Part: the finger trigger of an air nailer. It also carries a hinged lever that works the firing valve. Positions are from the trigger's pivot, behind and below it.
- Pivot: 3 mm pin across a 17 mm slot in the body.
- Lever: 12.8 mm wide, on a 3 mm spring pin 21 behind and 5.7 below. At rest its underside must be held up at a point 6.3 behind and 12.9 below; its free end reaches further forward.
- Rest: a flat block whose top is 14.1 below the pivot and ends 7.4 behind it.
- Travel 20° upward, stopped by the slot's roof, 5.5 above the pivot.
- The finger pulls with up to 100 N.
- Outdoor use, gloves, 4,000 pieces a year.

A bent channel does all the jobs in one piece: the floor takes the finger and the two sides carry both pins. It is 1.2 mm C45, hardened to 42 HRC after bending and blackened. At the pivot 100 N gives only 100 / (2 × 1.2 × 3) = 14 MPa of bearing pressure.

The channel is 16 mm wide outside, 0.5 mm clear of the slot on each side, and 13.6 mm inside, so the lever swings freely. The floor is 10 mm wide between its bends and slopes up 11° to the rear. Its front edge does two things: underneath it rests on the block, and on top it carries the lever.

At the rear the floor curls down by 60° on a 7 mm radius, so a gloved finger lies in a hollow and doesn't slide off the end. The sides' rear corners are placed to meet the roof at 20°, which makes a separate stop unnecessary.

The part in CadQuery (millimetres):

```python
"""Trigger, drawn with its floor level: the origin is the middle of the floor's lower front edge, x runs to the rear and z up.

PIN_X, PIVOT_Z, TRIGGER_FLOOR and HINGE are places in the nailer, whose origin lies 53.5 ahead of the pivot and 224.5 below it.
"""

import cadquery as cq

PIN_X = 53.5
PIVOT_Z = 224.5
PIVOT_HOLE = 3.1
TRIGGER_T = 1.2
TRIGGER_FLOOR = (60, 210.4)
TRIGGER_SLOPE = 11
HINGE = (74.5, 218.8)
TRIGGER = cq.Location((TRIGGER_FLOOR[0], 0, TRIGGER_FLOOR[1]), (0, -TRIGGER_SLOPE, 0))


def cross_pin(x, z, diameter):
    """A pin across the trigger, at a place given in the nailer's frame."""
    px, _, pz = (TRIGGER.inverse * cq.Location((x, 0, z))).toTuple()[0]
    return cq.Workplane("XZ").moveTo(px, pz).circle(diameter / 2).extrude(10, both=True)


t, r, half, length = TRIGGER_T, 1.8, 5, 21
tail_x, tail_r = length + 1.5, 7

floor = cq.Workplane("XY").box(tail_x, 2 * half, t, centered=(False, True, False))

tail_bend = (
    cq.Workplane("YZ", origin=(tail_x, 0, 0))
    .moveTo(0, t / 2)
    .rect(2 * half, t)
    .revolve(60, (0, -tail_r), (1, -tail_r))
)
tail = (
    cq.Workplane("XY", origin=(tail_x, 0, 0))
    .box(5, 2 * half, t, centered=(False, True, False))
    .edges("|Z")
    .edges(">X")
    .fillet(3)
    .rotate((tail_x, 0, -tail_r), (tail_x, 1, -tail_r), 60)
)

side_bend = (
    cq.Workplane("XZ", origin=(0, half, 0))
    .rect(length, t, centered=False)
    .revolve(90, (0, t + r), (1, t + r))
)
side = (
    cq.Workplane("XZ", origin=(0, half + t + r, t + r))
    .polyline([(0, 0), (length, 0), (length + 1, 3.1), (-1.3, 16.7), (-7.5, 16.7), (-7.5, 8.7)])
    .close()
    .extrude(t)
    .edges("|Y")
    .edges(">X")
    .fillet(1.5)
    .edges("|Y")
    .edges("<X")
    .fillet(3)
)

result = (
    floor.union(tail_bend)
    .union(tail)
    .union(side_bend)
    .union(side)
    .union(side_bend.mirror("XZ"))
    .union(side.mirror("XZ"))
    .cut(cross_pin(PIN_X, PIVOT_Z, PIVOT_HOLE))
    .cut(cross_pin(HINGE[0], HINGE[1], 3))
)
```
